Two upright pins on a 1.5 mm steel sheet locate the cover of a furnace port, which is lifted off and set down by hand when cold. The cover's 2 mm plate comes to rest 1.5 mm above the sheet, with a 16.5 mm hole for each pin, and must lie true within 0.25 mm, since a proximity switch set 1.5 mm from its tab is only sure to 2.3 mm; a spigot under the cover enters a ceramic pot in the last 11 mm of the way down and must not strike its rim. The deck's face lies 26.5 mm above the sheet and the pins may not stand above it; 40 pins are needed a year.

The pin has to guide the cover before the spigot reaches the pot. Its 16 mm shank is straight up to 18 mm above the sheet, so the plate is held from 16.5 mm above its rest, well before the last 11 mm. In the 16.5 mm hole the play is 0.25 mm to each side before painting. From one end of this play to the other the switch's gap grows by 0.5 mm, to 2 mm at most, inside the 2.3 mm.

Above the shank, a cone 8 mm high narrows to 4 mm, so the pin still finds its hole when the cover is 6 mm out of place. The whole pin rises 26 mm and ends 0.5 mm below the deck's face.

It is turned from mild steel, which welds well to the sheet. A stub, 8 mm across and 1.5 mm long, sits in a hole there, sets the pin's place and ends flush underneath for a plug weld. Sheet and pins are then powder coated together.

CAD program (FreeCAD, mm):

```python
"""Cover pin. Plug-welded in the guard; it locates the cover plate."""

import FreeCAD as App
import Part
from FreeCAD import Vector

GUARD_T = 1.5
COVER_PIN_D, COVER_PIN_H, COVER_PIN_TIP, COVER_PIN_STUB = 16, 26, (4, 8), 8


def turn(*profile):
    """Revolves points (diameter, z) about z."""
    points = [Vector(d / 2, 0, z) for d, z in profile]
    face = Part.Face(Part.makePolygon(points + points[:1]))
    return face.revolve(Vector(0, 0, 0), Vector(0, 0, 1), 360)


tip, taper = COVER_PIN_TIP
pin = turn((0, -GUARD_T), (COVER_PIN_STUB, -GUARD_T), (COVER_PIN_STUB, 0), (COVER_PIN_D, 0), (COVER_PIN_D, COVER_PIN_H - taper), (tip, COVER_PIN_H), (0, COVER_PIN_H))

result = pin
Part.show(result)
```
